In a robot vacuum the side brush hangs under a flat arm that is also its gear case. The arm swings through 45 degrees. This part is the deep lower half of the case.

Datum: the joint face with the other half, and the brush's axis; depth runs down toward the floor.
- Bronze bush 8 x 12 x 8 mm on the brush's axis, starting at depth 10.6.
- Gears to depth 10.5, in a row: radius 15.9 mm at 0, 14.8 at 19.6 and 12.4 at 37.6. The motor's pinion is at 52.6.
- 2 mm gear pins at 19.6 and 37.6, reaching depth 12.
- The chassis floor lies at depths 13.9 to 16.4. The brush's axis travels along a slot in it, 17.1 mm wide. The slot's inner end comes 7.85 mm from the axis and must stop the arm as it swings in; the floor has sloped down there, to depths 16.2 to 18.7. Outward the slot is open at the floor's edge, and the brush's axis swings out beyond it.
- The brush's hub begins at depth 21.8.
- Three ST2.2 x 6.5 screws come down through the other half, which is 2 mm thick, at (-21, 0), (65, 12.5) and (42, -18.2) from the brush's axis: first along the row of gears, then toward the arm's pivot.

The swing drive can press the arm on its stop with 13 N. Dust and hair. 300,000 a year.

One moulding has to close the gears in, support their pins, hold the brush's bearing and act as the arm's stop. PA6-GF30 is stiff and tough enough for all four, and injection moulding parts it at the joint face.

The case follows the row of gears: 18.4 mm radius round the output, 15 mm round the motor, with 1.7 mm walls. It ends at depth 12.4, 1.5 mm above the chassis floor. Two small bosses carry the pins' holes to depth 12.1 and still clear the floor by 0.7 mm.

Round the output a nose of 15.6 mm goes down through the slot. It holds the bush in a press seat with about 1.8 mm of wall, and a 1.2 mm lip at its end stops the bush. The same nose meets the slot's inner end, so that stop needs no feature of its own. Outward the nose leaves the floor, and nothing on this part stops the arm; the swing motor's encoder has to end the travel there. The nose ends 2 mm above the hub. Three ears take the screws.

CAD program (build123d, mm):

```python
"""Brush cover. z runs down toward the floor, and the joint face is at z = 2: the brief's depths are z - 2.
The brush's axis is at x = y = 0, and the gears lie along +x."""

from math import acos, atan2, cos, degrees, dist, radians, sin, tan
from build123d import *

DRAFT = 1
STEEP = 0.6  # draft of tall walls
PRESS = 0.06  # on the diameter, of rings and bushes in plastic
PILOT = 2.3
SMALL_BOSS_D = 4.8
SMALL_PILOT = 1.7
MODULES, PINION_TEETH, WHEEL_TEETH = (0.5, 0.6, 0.7), 12, (48, 48, 44)
SECOND_AT = MODULES[2] * (PINION_TEETH + WHEEL_TEETH[2]) / 2
FIRST_AT = SECOND_AT + MODULES[1] * (PINION_TEETH + WHEEL_TEETH[1]) / 2
FIRST_CENTRES = MODULES[0] * (PINION_TEETH + WHEEL_TEETH[0]) / 2
MOTOR_AT = FIRST_AT + FIRST_CENTRES
PLATE_T = 2
ROOM_TOP = 12.6
CASE_TOP = 14.4
CASE_R, CASE_MOTOR_R, CASE_WALL, CASE_EARS = 18.4, 15, 1.7, [(-21, 0), (42, 18.2), (42, -18.2)]
GEAR_PIN_D = 2
GEAR_PIN_L = 16
GEAR_PIN_Z = -2
BRUSH_EARS = [(-21, 0), (65, 12.5), (42, -18.2)]
BRUSH_BUSH = (8, 12, 8)
BRUSH_NOSE = 21.8
CUT = Mode.SUBTRACT


def polar(radius, angle, about=(0, 0)):
    return about[0] + radius * cos(radians(angle)), about[1] + radius * sin(radians(angle))


def drafted(outline, start, end, draft=DRAFT, plane=Plane.XY):
    """The outline at depth start, carried to depth end; it narrows by the draft on the way."""
    face, way = outline.faces()[0], Vector(0, 0, end - start)
    solid = Solid.extrude(face.moved(Pos(0, 0, start)), way)
    if draft:
        sides = [f for f in solid.faces() if abs(f.normal_at().Z) < 0.5]
        solid = solid.draft(sides, Plane((0, 0, start), z_dir=way), draft)
    return solid.moved(plane.location)


def peg(at, diameter, start, end, draft=DRAFT, plane=Plane.XY):
    """A round boss, pin or core that has its diameter at depth start."""
    length, foot = abs(end - start), Plane((*at, start), z_dir=(0, 0, end - start))
    tip = diameter / 2 - length * tan(radians(draft))
    solid = Solid.make_cone(diameter / 2, tip, length, foot) if draft else Solid.make_cylinder(diameter / 2, length, foot)
    return solid.moved(plane.location)


def pilot(at, mouth, end, diameter=PILOT, plane=Plane.XY):
    """The hole for a thread-forming screw."""
    return peg(at, diameter + 0.05, mouth, end, STEEP, plane)


def link(a, ra, b, rb):
    """Two circles and the tangents between them."""
    way = degrees(atan2(b[1] - a[1], b[0] - a[0]))
    spread = degrees(acos((ra - rb) / dist(a, b)))
    with BuildSketch() as sketch:
        with BuildLine():
            ThreePointArc(polar(ra, way + spread, a), polar(-ra, way, a), polar(ra, way - spread, a))
            Line(polar(ra, way - spread, a), polar(rb, way - spread, b))
            ThreePointArc(polar(rb, way - spread, b), polar(rb, way, b), polar(rb, way + spread, b))
            Line(polar(rb, way + spread, b), polar(ra, way + spread, a))
        make_face()
    return sketch.sketch


def ear(at, length, start, end, radius=SMALL_BOSS_D / 2):
    """A screw lug that reaches back to the case."""
    axis = (min(max(at[0], 0), length), 0)
    root = polar(6, degrees(atan2(axis[1] - at[1], axis[0] - at[0])), at)
    return drafted(link(at, radius, root, radius + 0.3), start, end)


def gear_cover(length=MOTOR_AT, radii=(CASE_R, CASE_MOTOR_R), ears=CASE_EARS, pins=(FIRST_AT, SECOND_AT), extras=()):
    """The deep half of a gear case."""
    pin_top = GEAR_PIN_Z + GEAR_PIN_L + 0.1
    with BuildPart() as cover:
        add(drafted(link((0, 0), radii[0], (length, 0), radii[1]), PLATE_T, CASE_TOP, STEEP))
        fillet(cover.edges().group_by(Axis.Z)[-1], 1.2)
        add([*(ear(at, length, PLATE_T, PLATE_T + 6) for at in ears), *(peg((x, 0), 5, CASE_TOP, pin_top + 1.1, 10) for x in pins), *extras])
        add(drafted(link((0, 0), radii[0] - CASE_WALL, (length, 0), radii[1] - CASE_WALL), PLATE_T, ROOM_TOP, STEEP), mode=CUT)
        add([*(pilot(at, PLATE_T, PLATE_T + 6, SMALL_PILOT) for at in ears), *(peg((x, 0), GEAR_PIN_D + 0.04, PLATE_T, pin_top, 0) for x in pins)], mode=CUT)
    return cover.part


bore, outside, length = BRUSH_BUSH
with BuildPart() as cover:
    add(gear_cover(ears=BRUSH_EARS, extras=[peg((0, 0), outside + 3.6, CASE_TOP, BRUSH_NOSE, STEEP)]))
    add([peg((0, 0), outside - PRESS, ROOM_TOP, ROOM_TOP + length, 0), peg((0, 0), bore + 0.6, ROOM_TOP, BRUSH_NOSE, 0)], mode=CUT)

result = cover.part
```
